Spring for a small rocking clip that presses a glass barrel into its cradle.

The clip turns on a 2 mm pin, and all positions are from that pin's axis.
- The spring sits on the pin between the clip's two cheeks, 6.7 mm apart.
- The holder's deck lies 2.4 mm below and ends 2 mm from the pin's axis on the side away from the barrel. A vertical hole in it, 0.85 mm in diameter, is 1.9 mm toward the barrel and 2.7 mm off the middle of the cheeks. It ends 6.3 mm below the pin.
- On the other side the clip's paddle leans 37° from vertical. Its inner face is 2.3 mm from the pin's axis and runs from 4.5 to 10 mm down, measured along its slope.
- Shut, the clip presses the barrel with 5 to 6 N at a lever of 6.6 mm.
- It opens by 25°, pushed 9 mm from the pin with no more than 7 N.
- Ethanol reaches it when the holder is wiped.
- Yearly need: 2,000.

The clip asks for 5.6 N x 6.6 mm = 37 N mm when shut, and not much more when open. That calls for many turns, wound well before the clip moves. I use 0.8 mm stainless spring wire, about 6.4 turns on a mean diameter of 3.8 mm, wound up by 45° as it sits. With about 80 mm of working wire this gives 190,000 x 0.020 / 80 x 0.785 = 37 N mm.

Opening adds 25° and brings it to 58 N mm, or 6.4 N at the finger. The bending stress is then 58 / 0.050 x 1.19 = 1,370 MPa at the inside of the coil. Hard-drawn wire breaks at about 1,900 MPa; whether it takes a set is to be tested.

The coil is 6.2 mm long between cheeks 6.7 mm apart. Its 3 mm bore stays free of the pin as it winds tighter. One straight leg stands 3.6 mm deep in the deck; the other, 6.5 mm long, overlaps the paddle by 2 mm.

CAD program (build123d, mm):

```python
"""Clip spring. Along z, with its first leg toward -y. That leg stands in the deck, and the other lies under the paddle; opening the clip winds it tighter.
Drawn as it sits, wound up by 45°. The free spring is formed with 45° less wrap: 2258°, or 6.27 turns."""

from build123d import *

PADDLE_LEAN = 37
TORSION_WIRE = 0.8
TORSION_R = 1.9
TORSION_TURNS = 6
TORSION_PITCH = 0.85
TORSION_LEGS = (6, 6.5)
TORSION_WRAP = 360 * TORSION_TURNS + 180 - PADDLE_LEAN

with BuildPart() as spring:
    with BuildLine() as path:
        coil = Helix(TORSION_PITCH, TORSION_PITCH * TORSION_WRAP / 360, TORSION_R)
        first = Line((TORSION_R, -TORSION_LEGS[0]), coil @ 0)
        Line(coil @ 1, coil @ 1 + Vector(0, TORSION_LEGS[1]).rotate(Axis.Z, TORSION_WRAP))
    with BuildSketch(Plane(first @ 0, z_dir=first % 0)):
        Circle(TORSION_WIRE / 2)
    sweep(path=path.wire(), is_frenet=True)

result = spring.part
```
